A robot's chin hangs on two arms. The left one is driven; this one only guides. Positions are behind (+) or ahead (−) of the nod axis, then up.

It turns 25° about a 4 mm brass sleeve fixed in it at 5 / −41. The chin plate's rear face is at −25, with a slot 6.6 mm high and 3.2 mm wide centred at −54. A second chin layer, 3 mm thick, stands from −19 to −16. It is slotted from its lower edge at −57 up to −52. A cross tie, 3 mm thick with a 6.4 mm tab, enters at −6 / −55.5.

The fixed face ends at −39.5, and its back is at −16. Below, the neck doesn't nod: its floor has an edge at 20 / −64 and its disc a rim at 16 / −67. The servo that nods the head is fixed to the neck behind this arm: its front is at 27.5, from −51 upward. Clear all three with the head nodded 12° and the mouth open.

The stalled jaw pushes about 3 N at the chin. Indoor use, 20 a year.

Three newtons ask for little strength, so clearance shapes this arm. It is laser-cut from 3 mm plywood, which fits the chin's slot.

The hub has an 8 mm radius round a hole of 4.1 mm, drilled in a jig so that the sleeve sits true for gluing. About 6 mm of wood surrounds it.

From the hub the arm runs forward and down. Its top stays more than 2 mm clear of the fixed face through the whole opening. Its lower edge is cut back steeply at the heel, then runs nearly level to the chin. At full nod with the mouth open, that edge passes the neck's floor and disc by about 1.6 mm, and the heel passes the servo by about 1.3 mm.

A 6.4 mm tab enters the chin. A notch 3.2 mm wide and 3.5 mm deep halves the arm with the second chin layer, so the two lock before gluing. The tie's slot is 3.2 × 6.6 mm, with about 4 mm of wood below it.

The model, in CadQuery:

```python
"""Right jaw arm."""

import math
import cadquery as cq

PLY = 3  # set to the measured sheet before cutting: the slots and the tab's length follow it
PLAY = 0.2  # of a tab in its slot
SEATED = 0.1
TAB = 6.4  # height of the tabs at the chin and the tie
FACE_AT, SPACER_L = -28, 6
INNER_AT = FACE_AT + 2 * PLY + SPACER_L  # the back of the inner face
JAW_AT = (5, -41)
JAW_PIN_D = 4
JAW_HUB = 8
JAW_KEEL = [(10, -55.5), (5, -62.5), (-12, -63.5), (-19, -65), (FACE_AT + PLY, -63)]
JAW_FRONT_TOP = -48.5
JAW_TIE_AT = (-6, -55.5)
CHIN_TAB = -54
GUM_LAP = -52


def polar(r, degrees):
    return r * math.cos(math.radians(degrees)), r * math.sin(math.radians(degrees))


def jaw_arm():
    nose = [(FACE_AT + PLY, JAW_FRONT_TOP), (INNER_AT + 0.1, JAW_FRONT_TOP), (INNER_AT + 3, JAW_AT[1] + 4), (JAW_AT[0], JAW_AT[1] + JAW_HUB)]
    dx, dy = polar(JAW_HUB, -20)
    heel = (JAW_AT[0] + dx, JAW_AT[1] + dy)
    return (
        cq.Workplane("XY")
        .polyline([heel, *JAW_KEEL[:3]])
        .threePointArc(*JAW_KEEL[3:])
        .polyline(nose, includeCurrent=True)
        .threePointArc((JAW_AT[0] + JAW_HUB, JAW_AT[1]), heel)
        .close()
        .extrude(PLY)
        # chin tab, one thickness out of the upright edge
        .moveTo(FACE_AT + PLY, CHIN_TAB)
        .rect(2 * PLY, TAB)
        .extrude(PLY)
        # notch for the inner face
        .moveTo(INNER_AT - PLY / 2, (GUM_LAP + JAW_FRONT_TOP) / 2)
        .rect(PLY + 0.2, JAW_FRONT_TOP - GUM_LAP)
        .cutBlind(PLY)
        # slot for the tie
        .moveTo(*JAW_TIE_AT)
        .rect(PLY + PLAY, TAB + PLAY)
        .cutBlind(PLY)
    )


result = jaw_arm().moveTo(*JAW_AT).circle((JAW_PIN_D + SEATED) / 2).cutBlind(PLY)
```
